We need the top half of a survey drone's body, 200 a year, to keep rain and dust off the electronics; a separate frame carries the arms. From the body's axis and the seam plane, it meets a lower shell of 229 mm radius with six stubs, one every 60°, that end 278 mm out at 73 mm diameter and widen 10° inward, and there it closes round sockets with a land 9 mm long and 69 mm across at its outer end. A 370 mm lid, whose flank narrows 6° upward and whose domed top has a radius of 405 mm and its crown at 116 mm, closes flush on a 9 mm wide gasket that lies 62 mm up; two opposite latches over stubs, each pulling 200 N, have two 2.2 mm screws 10.5 mm apart, about 200 mm out and leaning 25.5°, which bite in a nylon block under the skin, and a 12 mm button sits at 45° on the shoulder midway between two stubs.

The shell is large and thin and carries only its latches, so I draw it from polycarbonate sheet. It's tough when knocked, and at 200 a year one forming tool costs far less than an injection mould over half a metre wide. The sheet is drawn over a raised tool, so the inner face, which is bonded to the sockets, is the accurate one.

The skin is 1.7 mm. Where the stubs leave the round core I blend with a 75 mm radius, which lets the sheet stretch evenly. The lid's recess is formed in, with a wall that opens 6° upward and stands about 0.9 mm off the lid's foot. A 340 mm hatch cut in its floor leaves a ledge 15.6 mm wide, enough for the 9 mm gasket. The router opens the hatch and trims the stubs. The latch holes are 2.7 mm and the button's hole is 12.2 mm.

CAD program (CadQuery, mm):

```python
"""Upper shell."""

import math
import cadquery as cq

ARM_COUNT = 6
ARM_STEP = 360 / ARM_COUNT
M25_CLEAR = 2.7
BEDDING = 0.15
SKIN = 1.7
CORE_R, CROWN, CROWN_R = 229, 116, 405
BELLY = 67  # depth of the flat belly, and the radius of its edge
STUB_D, STUB_END, STUB_FLARE, STUB_LENGTH, BLEND = 73, 278, 10, 90, 75
LID_R = 185
LID_GAP = 0.6
LID_DRAFT = 6
REBATE_Z, HATCH_R = 62, 170
SEAM_GAP = 0.05
LATCH_SLOPE = 25.5
BACKING_DEEP = 14
BUTTON_SLOPE = 45
PORT_HOLE = 12.2
LATCH_XH = 13.2
LATCH_HOLES = (-6.5, -17)
CATCH_HX = 6


def cos(a):
    return math.cos(math.radians(a))


def tan(a):
    return math.tan(math.radians(a))


SHOULDER_R = (CROWN_R ** 2 - (CROWN_R - CROWN) ** 2 - CORE_R ** 2) / (2 * (CROWN_R - CORE_R))  # the arc between crown and waist
BUTTON_SEAT = (
    cq.Location((0, CORE_R - SHOULDER_R, 0))
    * cq.Location((0, 0, 0), (1, 0, 0), BUTTON_SLOPE - 90)
    * cq.Location((0, 0, SHOULDER_R))
)
# the latch's catch plate, which lies on the lid in a bed of silicone; the latch is placed from it
CATCH_SEAT = (
    cq.Location((0, 0, CROWN - CROWN_R))
    * cq.Location((0, 0, 0), (0, 1, 0), -LATCH_SLOPE)
    * cq.Location((-CATCH_HX, 0, CROWN_R + BEDDING))
)
LATCH_SEAT = CATCH_SEAT * cq.Location((-LATCH_XH, 0, 0))


def hull(inset=0, past=0):
    """The body's outer form: a round core, six flared stubs and the blends between them. inset gives the inside."""
    drop, shoulder = CROWN_R - CROWN, SHOULDER_R
    along = (CROWN_R - inset) / (CROWN_R - shoulder)
    seat, wall = REBATE_Z - inset, LID_R + LID_GAP + inset
    tip = STUB_D / 2 - inset / cos(STUB_FLARE)

    outline = (
        cq.Workplane("XY")
        .moveTo(0, inset - BELLY)
        .lineTo(CORE_R - BELLY, inset - BELLY)
        .tangentArcPoint((CORE_R - inset, 0), relative=False)  # bilge
        .tangentArcPoint(((CORE_R - shoulder) * along, drop * along - drop), relative=False)  # side
        .tangentArcPoint((0, CROWN - inset), relative=False)  # crown
        .close()
        .val()
    )
    rebate = [
        (0, seat),
        (wall, seat),
        (wall + CROWN * tan(LID_DRAFT), seat + CROWN),
        (0, seat + CROWN),
        (0, seat),
    ]
    section = (
        cq.Sketch()
        .face(outline)
        .polygon(rebate, mode="s")  # the lid's rebate
        .reset()
        .vertices(">Y")
        .fillet(SKIN + 2 - inset)
        .reset()
        .vertices(cq.selectors.NearestToPointSelector((wall, seat, 0)))
        .fillet(1.5 + inset)
        .reset()
    )
    # the core's seam lies midway between two stubs
    core = (
        cq.Workplane("XZ")
        .placeSketch(section)
        .revolve(360, (0, 0, 0), (0, 1, 0))
        .rotate((0, 0, 0), (0, 0, 1), ARM_STEP / 2)
    )

    stub = cq.Solid.makeCone(
        tip + STUB_LENGTH * tan(STUB_FLARE), tip - past * tan(STUB_FLARE), STUB_LENGTH + past
    ).moved(cq.Location((0, 0, 0), (0, 1, 0), 90))
    stubs = (
        cq.Workplane("XY")
        .polarArray(STUB_END - STUB_LENGTH, 0, 360, ARM_COUNT)
        .eachpoint(lambda loc: stub.moved(loc))
    )
    return core.union(stubs).edges("%BSPLINE").fillet(BLEND + inset)


STUB_RUN_ON = 14  # the forming tool's stubs are this much longer, for trimming


def hull_inside():
    return hull(SKIN, STUB_RUN_ON)


def hull_skin():
    return hull().cut(hull_inside())


upper_half = cq.Workplane("XY", origin=(0, 0, SEAM_GAP)).box(
    3 * STUB_END, 3 * STUB_END, 2 * CROWN, centered=(True, True, False)
)
hatch = cq.Workplane("XY").circle(HATCH_R).extrude(CROWN)
latch_screws = (
    cq.Workplane(cq.Plane(LATCH_SEAT))
    .pushPoints([(x, 0) for x in LATCH_HOLES])
    .circle(M25_CLEAR / 2)
    .extrude(-BACKING_DEEP)
)
button_hole = cq.Workplane(cq.Plane(BUTTON_SEAT)).circle(PORT_HOLE / 2).extrude(2 * SKIN, both=True)

shell = (
    hull_skin()
    .intersect(upper_half)
    .cut(hatch)
    .cut(latch_screws)
    .cut(latch_screws.rotate((0, 0, 0), (0, 0, 1), 180))
    .cut(button_hole)
)

result = shell
```
